Every transformer needs a plate that states its rating and forbids slanted lifting slings, since these would press the shackles on the core. It has to stay legible for the life of the unit, in a cabinet with 40 °C air and on a frame that runs warmer.

It goes on the outside of the lower back clamp, a flat zinc-plated steel plate 86 mm high, centred 110 mm to one side of the unit's middle. Above it a welded lug sticks out, with its underside 66 mm above the clamp's lower edge; keep off the weld. Stud washers limit the width: there is 191 mm between them.

The plate goes on last, after the unit has been varnished and baked, and carries no load. Order quantity is 600 a year.

This plate only has to carry text and stay flat on the clamp. I chose 5052-H32 aluminium sheet, laser-cut and anodised 10 µm. It doesn't rust, and the anodising resists wear. A blank plate would leave whoever lifts the unit unwarned, so the text is part of the order. It is printed in black into the anodising while its pores are open and then sealed in. Ink on top of the sealed layer would rub off. There are five lines: "Three-phase isolation transformer", "100 kVA, 400/400 V, 144 A, 50 Hz", "Delta-star, class F, AN, 378 kg", "NO SLANTED SLINGS" and "Upright slings from a spreader only". With 3 mm capitals at a pitch of 6 mm they take up 27 mm of the plate's height. The print adds no thickness, so the program builds only the sheet.

The clamp backs it all over, so it needs no stiffness of its own and 0.61 mm is enough. It is bonded on, which spares the clamp any extra holes.

At 90 x 45 mm it fits below the lug. Set 8.5 mm above the clamp's lower edge, it leaves 12.5 mm under the lug, clear of the weld bead. Sideways it stays at least 48 mm from the stud washers, which leaves room for a socket on those nuts. The corners are rounded to 1.5 mm, so they have no sharp points to catch a sleeve or start peeling.

CAD program (build123d, mm):

```python
"""Rating plate."""

from build123d import *

CORNER = 1.5
RATING_W = 90
RATING_H = 45
RATING_T = 0.61  # the rating and the ban on slanted slings are printed into the anodising, then sealed in


def opening(d, travel=0):
    with BuildSketch() as hole:
        SlotCenterToCenter(travel, d) if travel else Circle(d / 2)
    return hole.sketch


length = RATING_W
width = RATING_H
thickness = RATING_T
holes = ()
corner = CORNER

with BuildPart() as plate:
    with BuildSketch() as blank:
        Rectangle(length, width)
        if corner:
            fillet(blank.vertices(), corner)
        for x, y, *size in holes:
            add(Pos(x, y) * opening(*size), mode=Mode.SUBTRACT)
    extrude(amount=thickness)

result = plate.part
```
